A UV light table is built into a steel drawer. Under its glass we need one piece that takes the heat of the LED board, throws stray UV upward and holds the glass up. 800 a year.

Datum: the glass's centre and the drawer floor's top.
- Glass: 190 × 190 × 4 mm, underside 54 mm up, on a 1 mm silicone ring that runs from 88 to 95 mm off centre. A hand presses on the glass with 20 N.
- LED board: 160 × 160 mm on a 0.5 mm heat pad, 14 W. Four M3 screws on a 108 mm square go through into nuts in the drawer's floor.
- Cable: leaves through the rear wall at x = 54, 23.5 mm up, in a grommet for a 10 mm hole.
- Drawer walls: 120 mm ahead of centre, 108 behind, 143 to each side. In front, a handle's fixings reach to 93 mm from centre, up to 49.5 mm high.

Aluminium does all three jobs: it spreads heat, reflects UV well when left bright, and folds. So the pan is a single laser-cut blank of 2 mm 5052, uncoated.

Its floor lies flat on the drawer's, clamped by the board's own four screws through 3.4 mm holes, so heat passes on into the steel. The walls stand 172 mm apart inside, which leaves 6 mm round the board.

At the top, 53 mm up, rims turn outward to 100 mm from centre. The bend uses up the first 4 mm, so the flat begins at 90 mm and the silicone ring gets 5 mm of even support. The hand's force goes through the rims into the walls. The front rim passes 1.5 mm above the handle's fixings, and the wall stands 5 mm behind them.

Each wall is 168 mm long and the corners stay open, so nothing has to be welded. The rims are bent first, then the walls.

CAD program (OpenSCAD, mm):

```openscad
// LED pan. Heat spreader, bright reflector walls and the seat of the glass in one.

$fn = 96;
eps = 0.01;

SIDES = [-1, 1];
T = 1.5;
M3_CLEAR = 3.4;
DRAWER_Z = [50, 112];
GLASS_T = 4;
SEAL_T = 1;
GLASS_TOP = DRAWER_Z[1] - T - SEAL_T;
PAN_T = 2;
PAN_X = 86;
PAN_TOP = GLASS_TOP - GLASS_T - SEAL_T;
UV_HOLES = 108;
CABLE_X = 54;  // the drawer's cable
CABLE_Z = 75;

PAN_Z = DRAWER_Z[0] + T;  // underside of the pan

x = PAN_X + PAN_T / 2;
z = PAN_TOP - PAN_Z - PAN_T / 2;
rim = PAN_X + 14;

function arc(centre, r, start, end, steps = $fn / 4) =
    [for (i = [0 : steps])
        let (a = start + (end - start) * i / steps)
        centre + r * [cos(a), sin(a)]];

// Section of the folded sheet: floor, two walls and their outward rims.
// x, z and rim locate the middle of the sheet; radius is that of its bends.
module profile(t, radius) {
    low = [x - radius, t / 2 + radius];
    high = [x + radius, z - radius];
    inner = radius - t / 2;
    outer = radius + t / 2;
    half = concat(
        arc(low, outer, 270, 360),
        arc(high, inner, 180, 90),
        [[rim, z - t / 2], [rim, z + t / 2]],
        arc(high, outer, 90, 180),
        arc(low, inner, 360, 270)
    );
    polygon(concat(
        half,
        [for (i = [len(half) - 1 : -1 : 0]) [-half[i][0], half[i][1]]]
    ));
}

module bent(width, t = T) {
    linear_extrude(height = width, center = true)
        profile(t, 1.5 * t);
}

module grid(w, h) {
    for (sx = SIDES, sy = SIDES)
        translate([sx * w / 2, sy * h / 2, 0])
            children();
}

// Hole going down from the origin
module drill(d, depth = 8) {
    translate([0, 0, -depth])
        cylinder(d = d, h = depth + eps);
}

module pan() {
    difference() {
        union() {
            for (turn = [0, 90])
                rotate([90, 0, turn])
                    bent(2 * (PAN_X - PAN_T), t = PAN_T);
        }
        translate([0, 0, PAN_T])
            grid(UV_HOLES, UV_HOLES)
                drill(M3_CLEAR);
        // cable grommet in the back wall
        translate([CABLE_X, x + PAN_T, CABLE_Z - PAN_Z])
            rotate([-90, 0, 0])
                drill(10);
    }
}

pan();
```
